Please design the sliding jaw that carries a gripper's finger; we need 900 a year. Datum: the gripper's centre line with the jaw closed, level with the slot's floor. x points outward, z up.

- T-slot in hard-anodised aluminium: foot 41 wide, 16 high; neck 20.5 wide up to z 29.5; body ends at x 88.5.
- Drive: a T-head 12.5 wide and 4.92 thick on a 5.7 web with R1 corners, leaning inward at 40° from z, its back at x 41 at z 0. It rises 19.1 and moves the jaw 16 out. At assembly the head enters from above.
- Cover: underside at z 29.5, out to x 32.5.
- Fingers at z 31.2: M8 at x 41.5, 60 and 78.5, with 12 mm sleeves 3 deep.
- Sensor dog under the jaw: 7.8 wide, round-topped, 20 long, axis at z 4, adjustable between x 58 and 84 by an M4 × 35 screw against a 5.5 mm spring, locked by an M4 screw from the side.

Loads: 2,200 N grip, or 1,530 N on a 200 mm finger; besides that, 5,000 N along z or 180 Nm tipping.

The jaw slides under load at its foot and on its ramp, so both must be hard and true. I mill it from flat bar in 16MnCr5, broach the T-groove, case-harden it and grind the running faces.

The foot does the guiding, at 40.92 × 15.92 mm in its slot. The neck has 0.2 mm a side and runs free, so only one pair of side faces needs a close fit.

The inner end is cut to the 40° slope. Its T-groove is 13.5 mm wide and 5 mm deep behind lips 5 mm thick and 7.7 mm apart, which clear the head's corner radii. A sloped lead-in at the top of the lips takes the head at assembly. Inside x 33.5 the jaw steps down to z 29.2 and passes under the cover.

The M8 threads are 15 mm deep and end above the dog's channel. That channel is 8 mm wide with a round roof, and runs on inward as a spring seat and an M4 thread.

The model, in OpenSCAD:

```openscad
// Base jaw. Lies along +x. Origin: on the gripper's centre line when it is closed, level with the slot's floor.

$fn = 96;
eps = 0.01;

ARM_END_R = 88.5;
TOP_Z = 74;
PITCH = [[4, 0.7], [5, 0.8], [6, 1], [8, 1.25], [10, 1.5], [12, 1.75]];
CORE = [[4, 3.3], [5, 4.2], [6, 5], [8, 6.8], [10, 8.5], [12, 10.2]];
RUN_OUT = 2;
DRILL_POINT = 118;
LEAD = 0.5;
SEAT_LEAD = 0.3;
THREAD_LEAD = 0.2;
PLAY = 0.08;  // the anodising takes 0.025 of it
SLOT_Z = 44.5;
WING_Z = 60.5;
NECK_W = 20.5;
FOOT_W = 41;
NECK_GAP = 0.2;  // the foot guides, the neck runs free
JAW_TOP_Z = 75.7;
JAW_STEP_R = 33.5;
JAW_NOSE_R = 9.5;
COVER_GAP = 0.3;
FINGER_R = 41.5;
FINGER_PITCH = 18.5;
FINGER_HOLES = 3;
FINGER_THREAD = 8;
FINGER_THREAD_DEPTH = 15;
SLEEVE_D = 12;  // H7, for the centring sleeves of 12 h7 that go in with the fingers
SLEEVE_DEPTH = 3;
RAMP = 40;  // from the centre line
RAMP_R = 41;  // where the groove's back meets the slot's floor
HOOK_T = 5;
LIP_T = 5;
HOOK_W = 13.5;
WEB_W = 7.7;
GROOVE_FILLET = 0.5;
ENTRY_Z = 71;
ENTRY_SLOPE = 20;
CHANNEL_W = 8;
CHANNEL_Z = 48.5;
CHANNEL_R = 58.5;
SPRING_SEAT_D = 6;
SPRING_SEAT_R = 54;
DOG_SCREW = 4;
DOG_THREAD_R = 43;
LOCK_SCREW = 4;
LOCK_R = 75.5;
LOCK_CLEAR = 4.5;
LOCK_CLEAR_L = 7;
FINGER_RADII = [for (k = [0 : FINGER_HOLES - 1]) FINGER_R + k * FINGER_PITCH];
JAW_BOTTOM = PLAY / 2;
JAW_WING = WING_Z - SLOT_Z - PLAY / 2;
JAW_CHANNEL = CHANNEL_Z - SLOT_Z;
JAW_STEP = TOP_Z - SLOT_Z - COVER_GAP;
JAW_TOP = JAW_TOP_Z - SLOT_Z;
JAW_NECK_W = NECK_W - 2 * NECK_GAP;
JAW_FOOT_W = FOOT_W - PLAY;
reach = 2 * ARM_END_R;

function point_length(d) = d / 2 / tan(DRILL_POINT / 2);

function core_depth(size, depth) = depth + RUN_OUT * lookup(size, PITCH);

// The radius at height z of the face that lies this deep inside the groove's back.
function on_ramp(z, depth = 0) = RAMP_R - (z - SLOT_Z) * tan(RAMP) - depth / cos(RAMP);

// A (y, z) profile, extruded along x from one place to another.
module lengthwise(from, to) {
    translate([from, 0, 0])
        rotate([90, 0, 90])
            linear_extrude(to - from)
                children();
}

module rounded_rectangle(size, r) {
    offset(r = r)
        offset(delta = -r)
            square(size, center = true);
}

// A hole down from z = 0, with a chamfer at its mouth and the drill's point or a flat floor.
module hole(d, depth, lead = 0, flat = false) {
    rotate_extrude()
        polygon([
            [0, eps],
            [d / 2 + lead, eps],
            [d / 2 + lead, 0],
            each lead > 0 ? [[d / 2, -lead]] : [],
            [d / 2, -depth],
            [0, -depth - (flat ? 0 : point_length(d))]
        ]);
}

// A tapped hole down from z = 0, in a core hole that runs deeper.
module tapped(size, depth) {
    hole(size, depth, THREAD_LEAD, flat = true);
    hole(lookup(size, CORE), core_depth(size, depth));
}

// A round-ended slot that runs out along +y.
module open_slot(width) {
    circle(d = width);
    translate([-width / 2, 0])
        square([width, ARM_END_R]);
}

// The back of the jaw's groove: its z axis points into the jaw, its x axis down the ramp.
module ramp_plane() {
    translate([RAMP_R, 0, 0])
        rotate([0, 90 - RAMP, 0])
            children();
}

// The lead-in on the jaw's lips, from the line where it meets their ramp: its x axis points down into the groove.
module entry_plane() {
    translate([on_ramp(ENTRY_Z, HOOK_T), 0, ENTRY_Z - SLOT_Z])
        rotate([0, ENTRY_SLOPE, 0])
            children();
}

module blank() {
    lengthwise(JAW_NOSE_R, ARM_END_R) {
        translate([-JAW_FOOT_W / 2, JAW_BOTTOM])
            square([JAW_FOOT_W, JAW_WING - JAW_BOTTOM]);
        translate([-JAW_NECK_W / 2, JAW_BOTTOM])
            square([JAW_NECK_W, JAW_TOP - JAW_BOTTOM]);
    }
}

// Slanted end, with a lead-in for the slot
module slanted_end() {
    side = JAW_FOOT_W / 2;
    face = -HOOK_T - LIP_T;
    ramp_plane()
        lengthwise(-reach, reach)
            polygon([
                [-side - eps, -reach],
                [side + eps, -reach],
                [side + eps, face + LEAD + eps],
                [side - LEAD, face],
                [-side + LEAD, face],
                [-side - eps, face + LEAD + eps]
            ]);
}

// T-groove for the hook, whose lips have a lead-in between its walls
module hook_groove() {
    ramp_plane()
        lengthwise(-reach, reach) {
            translate([0, -HOOK_T / 2])
                rounded_rectangle([HOOK_W, HOOK_T], GROOVE_FILLET);
            translate([-WEB_W / 2, -HOOK_T - LIP_T - eps])
                square([WEB_W, HOOK_T + LIP_T + eps]);
        }
    entry_plane()
        lengthwise(LEAD - reach, LEAD)
            translate([0, HOOK_T])
                rounded_rectangle([HOOK_W, 2 * HOOK_T], GROOVE_FILLET);
}

module dog_channel() {
    translate([CHANNEL_R, 0, JAW_CHANNEL]) {
        translate([0, 0, -CHANNEL_W])
            linear_extrude(CHANNEL_W)
                rotate(-90)
                    open_slot(CHANNEL_W);
        rotate([0, 90, 0])
            rotate_extrude()
                intersection() {
                    open_slot(CHANNEL_W);
                    translate([0, -CHANNEL_W])
                        square([CHANNEL_W, reach]);
                }
    }
}

difference() {
    blank();

    // The inner end runs under the cover
    translate([-JAW_STEP_R, -FOOT_W / 2, JAW_STEP])
        cube([2 * JAW_STEP_R, FOOT_W, JAW_TOP]);

    slanted_end();
    hook_groove();

    // Finger holes with their sleeve seats
    for (r = FINGER_RADII)
        translate([r, 0, JAW_TOP]) {
            tapped(FINGER_THREAD, FINGER_THREAD_DEPTH);
            hole(SLEEVE_D, SLEEVE_DEPTH, SEAT_LEAD, flat = true);
        }

    // Channel of the trip dog, with its spring seat, adjusting thread and lock screw
    dog_channel();
    translate([ARM_END_R, 0, JAW_CHANNEL])
        rotate([0, 90, 0]) {
            hole(SPRING_SEAT_D, ARM_END_R - SPRING_SEAT_R, flat = true);
            tapped(DOG_SCREW, ARM_END_R - DOG_THREAD_R);
        }
    translate([LOCK_R, -JAW_FOOT_W / 2, JAW_CHANNEL])
        rotate([90, 0, 0]) {
            hole(LOCK_SCREW, JAW_FOOT_W / 2, flat = true);
            hole(LOCK_CLEAR, LOCK_CLEAR_L);
        }
}
```
